A glass sputter chamber, 160 mm outside, needs a hinged, earthed lid that bears 1 bar with threefold reserve and carries the high-voltage head. It seals on a gasket between 147 and 165 mm across; from the chamber's axis (x forward), a feedthrough M14 × 1.25 with an O-ring of 14 mm bore and 1.5 cord enters from above in the middle, a vent screw M6 with an O-ring of 6 mm bore and 2 cord sits at x 59, and a collar below takes three M3 screws on a 44 mm circle at 0, 120 and 240°. On top lies the hinge arm's pad, which ends at x -57 and takes M4 screws at x -75 and -64; a 100 N push at the open lid's front edge levers it against this pad, the inside sees argon plasma at 0.02 mbar, and 200 are made a year.

I turn the lid from 304L, 168 mm across and 8 mm thick, with the gasket face at Ra 0.8. It conducts, so it can earth what hangs below it.

As a plate resting on the glass it sees 1.24 × 0.1 × (77.5/8)² = 11.6 MPa. The central hole doubles that, and its O-ring recess leaves 6.85 mm: 11.6 × 2 × (8/6.85)² = 32 MPa. Yield is 170, so the reserve is fivefold.

The recesses set the squeeze, since feedthrough and vent screw stop on metal. A depth of 1.15 mm presses the 1.5 mm cord by 23%, and 1.5 mm presses the 2 mm cord by 25%.

Threads for arm and collar are blind, because each through hole would be a leak. The deepest leaves 1.85 mm of metal.

A push of 100 N, 141 mm from the pad's edge, pulls the outer arm screw with at most 100 × 141/18 = 780 N, or 89 MPa in an M4.

The model, in OpenSCAD:

```openscad
// Lid.

$fn = 192;
eps = 0.01;

CHAMBER_AT = [37, -59];
PLATE_D = 168;
LID_T = 8;
COLLAR_CIRCLE = 44;
LID_TAP = 5.1;
PLUG_THREAD = 14;
// O-ring recesses: diameter, depth
PLUG_SEAL_SEAT = [18, 1.15];
VENT_SEAL_SEAT = [11.2, 1.5];
VENT_OFFSET = 59;
VENT_THREAD = 6;
POST_AT = [-88, CHAMBER_AT[1]];
ARM_SCREWS = [50, 61];
PITCH = [[3, 0.5], [4, 0.7]];
EDGE = 0.5;

module drum(d, z0, z1) {
    translate([0, 0, min(z0, z1)])
        cylinder(d = d, h = abs(z1 - z0));
}

// A tapped hole with its core drilled 1.5 pitches further.
module blind_thread(d, mouth, end) {
    pitch = lookup(d, PITCH);
    dir = sign(end - mouth);
    drum(d, mouth - dir * eps, end);
    drum(d - pitch, mouth - dir * eps, end + 1.5 * pitch * dir);
}

// A threaded through hole with an O-ring recess in the top.
module sealed_thread(d, seat) {
    drum(d, -eps, LID_T + eps);
    drum(seat[0], LID_T - seat[1], LID_T + eps);
}

module plate() {
    r = PLATE_D / 2;
    rotate_extrude()
        polygon([
            [0, 0], [r - EDGE, 0], [r, EDGE],
            [r, LID_T - EDGE], [r - EDGE, LID_T], [0, LID_T]
        ]);
}

ARM_HOLES = [for (x = ARM_SCREWS) POST_AT[0] + x - CHAMBER_AT[0]];

difference() {
    plate();

    sealed_thread(PLUG_THREAD, PLUG_SEAL_SEAT);
    translate([VENT_OFFSET, 0, 0])
        sealed_thread(VENT_THREAD, VENT_SEAL_SEAT);

    for (k = [0:2])
        rotate([0, 0, 120 * k])
            translate([COLLAR_CIRCLE / 2, 0, 0])
                blind_thread(3, 0, LID_TAP);

    for (x = ARM_HOLES)
        translate([x, 0, 0])
            blind_thread(4, LID_T, LID_T - LID_TAP);
}
```
